Keep a small gearmotor dry while its shaft drives a wheel through the wall of a floating pool robot. The motor is 16 mm across and 34 long, with a 3 mm shaft, two 1.6 mm holes 11 apart in its front face, and a stall torque of 0.043 N m at its shaft; a lip seal 9 across and 3 thick goes round the shaft. With the wall's face and the shaft's axis as datum, the wall is 1.9 mm thick and has a pilot hole of 13.15 mm; the driven wheel begins 5.6 mm beyond the face. Two bosses for 2.9 mm thread-forming screws stand 33 mm behind the face, 15 to each side of the axis, with tops 2.5 below it. A separate cap, whose collar goes 4 mm in, closes the rear after the motor is fitted. The place is splashed and at times under water, and must meet IP68.

The shaft must run true to the wall's hole and to its seal, so one ABS injection moulding locates all three. A nose 13 mm across and 3 long goes through the wall with 0.15 mm of play. Behind it a seat of 8.75 mm grips the 9 mm seal.

The bore fits the motor closely at its foot, 16.06 mm, and opens to 17.1 at the mouth. That taper lets the core out and the motor in, and leaves walls of 1.5 to 1.7 mm. Two pegs 1.5 mm thick enter the holes in the motor's face: 0.043 N m over 11 mm is 3.9 N each, about 2 MPa in shear.

The can is 40.2 long, slightly short, so that the cap's collar meets the motor before its flange meets the rim. Two ears lie on the bosses and are screwed from above. The mould parts at these ears, and a slide makes their holes.

The part in CadQuery (millimetres):

```python
"""Motor can. The gearmotor's dry room. Its nose pilots in the hull's wall and holds the lip seal; the bore's foot centres the motor on it, and two pegs take the torque. z = 0 is the wall's face, z runs back along the shaft, and y is up."""

import math
import cadquery as cq

WALL = 2.5
FINE_DRAFT = 0.6
CLEAR = 3.4
CAN_D = 20.4
CAN_FLOOR = 2.4
CAN_NOSE = 13
CAN_EAR = 33
CAN_SCREW = 15
SEAL_D = 9
SEAL_T = 3
MOTOR_D = 16
MOTOR_L = 34
MOTOR_HOLES = 11
MOTOR_SHAFT = 3
CAP_COLLAR = 4
CAN_L = CAN_FLOOR + MOTOR_L + CAP_COLLAR - 0.2            # the cap's collar meets the motor before its flange meets the can
tan = lambda degrees: math.tan(math.radians(degrees))


def turned(profile):
    """A solid of revolution about z from corners (r, z)."""
    return cq.Workplane("XZ").polyline(profile).close().revolve(360, (0, 0), (0, 1))


CAN_BORE = MOTOR_D + 0.06
CAN_MOUTH = CAN_BORE + 2 * (CAN_L - CAN_FLOOR) * tan(0.8)

# barrel and nose, the barrel widest at the ears
can = turned([
    (0, -SEAL_T),
    (CAN_NOSE / 2 - 0.5, -SEAL_T),
    (CAN_NOSE / 2, 0.5 - SEAL_T),
    (CAN_NOSE / 2, 0),
    (CAN_D / 2 - CAN_EAR * tan(0.8), 0),
    (CAN_D / 2, CAN_EAR),
    (CAN_D / 2 - (CAN_L - CAN_EAR) * tan(0.8), CAN_L),
    (0, CAN_L),
])

# ears, drafted both ways from their middle
low, high, draft = -WALL - 0.03, 0.03, 5 * tan(FINE_DRAFT)
ears = (
    cq.Workplane("YZ")
    .polyline([
        (low, CAN_EAR),
        (low + draft, CAN_EAR - 5),
        (high - draft, CAN_EAR - 5),
        (high, CAN_EAR),
        (high - draft, CAN_EAR + 5),
        (low + draft, CAN_EAR + 5),
    ])
    .close()
    .extrude(30, both=True)
)
ear_outline = (
    cq.Workplane("XY")
    .box(2 * CAN_SCREW + 9, 10, 9)
    .edges("|Y")
    .fillet(4)
    .translate((0, 0, CAN_EAR))
)
can = can.union(ears.intersect(ear_outline))

# shaft hole, seal seat and motor bore
can = can.cut(turned([
    (0, -SEAL_T),
    ((MOTOR_SHAFT + 1) / 2, -SEAL_T),
    ((MOTOR_SHAFT + 1) / 2, CAN_FLOOR - SEAL_T),
    ((SEAL_D - 0.25) / 2, CAN_FLOOR - SEAL_T),
    ((SEAL_D - 0.25) / 2, CAN_FLOOR),
    (CAN_BORE / 2, CAN_FLOOR),
    (CAN_MOUTH / 2, CAN_L),
    (0, CAN_L),
]))

# screw holes through the ears
can = can.cut(
    cq.Workplane("XZ", origin=(0, 1, CAN_EAR))
    .pushPoints([(-CAN_SCREW, 0), (CAN_SCREW, 0)])
    .circle(CLEAR / 2)
    .extrude(WALL + 2)
)

# torque pegs on the floor
for x in (-MOTOR_HOLES / 2, MOTOR_HOLES / 2):
    can = can.union(
        cq.Workplane("XY", origin=(x, 0, CAN_FLOOR)).circle(1.5 / 2).extrude(2, taper=2)
    )

result = can
```
